Please draw the frame of the left side mirror for a dressing table. It hangs on the middle mirror, and the user swings it to see the side of her head. 3,000 a year, painted, indoors.

Its right-hand edge carries two hinges, centred 85 and 462 mm above the frame's bottom edge. Each has three 3 x 25 screws, 22 mm apart, 7.5 mm in front of the back face. The pins stand 16 mm in front of that face. The frame folds flat over the middle mirror, so it must stay behind the pins.

A matching mirror folds in from the other side, which leaves 218 mm from the hinged edge. The middle mirror's edge is 558 mm high, with an arch above it; the two should look related. It stands on a plinth that reaches out under the folded frame, so the frame's bottom edge hangs 4 mm above the middle mirror's.

Glass is 3 mm, closed in from behind by a 3 mm board. You place its screws. The finished wing weighs about 12 N.

The pins limit the thickness to less than 16 mm, so I take 15 mm MDF and rout the frame in one piece from both faces.

It is 200 mm wide, 18 mm short of the limit, so the two side mirrors never touch when both are folded. At the hinge it is 555 mm high, about level with its neighbour. From there the top falls in an ogee, 38 mm down to the free edge, and carries the arch outward.

The members are 37 mm wide and show 126 mm of glass. The rebate, 7 mm wide and 3.5 mm deep, leaves 1.5 mm round the pane.

The hinge screws sit in the middle of the edge, with 6 mm of board on each side of the thread. Their 25 mm pilots stop 5 mm short of the rebate. Eight small screws hold the backing, most of them 19 mm in from the edge, between backing edge and glass.

The model, in FreeCAD:

```python
"""Left wing frame."""

import FreeCAD as App
import Part
from FreeCAD import Vector

PILOT = {3: 2.1, 3.5: 2.5, 4: 2.8, 4.2: 3}
BACKING_PILOT = 10
HINGE_PILOT = 25
FRAME_T, FRAME_EASE, SIGHT_R = 15, 2, 10
WING_W, WING_H, WING_MEMBER, WING_LIFT = 200, 555, 37, 4
OGEE = ((40, 0), (140, -20), (WING_W, -38))  # along the wing, and down from its top
GLASS_SEAT = 3.5
GLASS_REBATE = 7
SCREW_IN = 19
HINGE_HEIGHTS = (89, 466)  # above the middle mirror's bottom edge
HINGE_ROW = (-22, 0, 22)
HINGE_SCREWS = [h + z for h in HINGE_HEIGHTS for z in HINGE_ROW]
WING_SCREWS = [(100, SCREW_IN), (100, 528)] + [
    (x, y) for x in (SCREW_IN, WING_W - SCREW_IN) for y in (40, 270, 503)
]


def handed(points, hand):
    return [(hand * x, y) for x, y in points]


def tangent_arc(start, tangent, end):
    """An arc that leaves start along the unit tangent, as an edge."""
    chord = end - start
    along = chord * (1 / chord.Length)
    middle = start + (tangent + along) * (chord.Length / 2 / (1 + tangent.dot(along)))
    return Part.Arc(start, middle, end).toShape()


def wing_outline(hand):
    """The hinged edge lies on the y axis."""
    crest, waist, tip = [Vector(hand * x, WING_H + y, 0) for x, y in OGEE]
    upper = tangent_arc(crest, Vector(hand, 0, 0), waist)
    lower = tangent_arc(waist, upper.tangentAt(upper.LastParameter), tip)
    top = Part.makePolygon([Vector(0, 0, 0), Vector(0, WING_H, 0), crest])
    bottom = Part.makePolygon([tip, Vector(hand * WING_W, 0, 0), Vector(0, 0, 0)])
    return Part.Face(Part.Wire(top.Edges + [upper, lower] + bottom.Edges))


def inside(outline, inset, radius):
    """The outline moved inward, with round corners."""
    return outline.makeOffset2D(-inset - radius).makeOffset2D(radius)


def sight(outline, member, wider=0):
    return inside(outline, member - wider, SIGHT_R + wider)


hand = -1

screw_holes = [
    Part.makeCylinder(PILOT[3] / 2, BACKING_PILOT, Vector(x, y, 0))
    for x, y in handed(WING_SCREWS, hand)
]
hinge_holes = [
    Part.makeCylinder(
        PILOT[3] / 2,
        HINGE_PILOT,
        Vector(0, y - WING_LIFT, FRAME_T / 2),
        Vector(hand, 0, 0),
    )
    for y in HINGE_SCREWS
]

outline = wing_outline(hand)
opening = sight(outline, WING_MEMBER).extrude(Vector(0, 0, FRAME_T))
rebate = sight(outline, WING_MEMBER, GLASS_REBATE).extrude(Vector(0, 0, GLASS_SEAT))

frame = outline.extrude(Vector(0, 0, FRAME_T)).cut(opening)
front = max(frame.Faces, key=lambda face: face.CenterOfMass.z)
frame = frame.makeFillet(FRAME_EASE, front.Edges)
frame = frame.cut(rebate)
for hole in screw_holes + hinge_holes:
    frame = frame.cut(hole)

result = frame
Part.show(result)
```
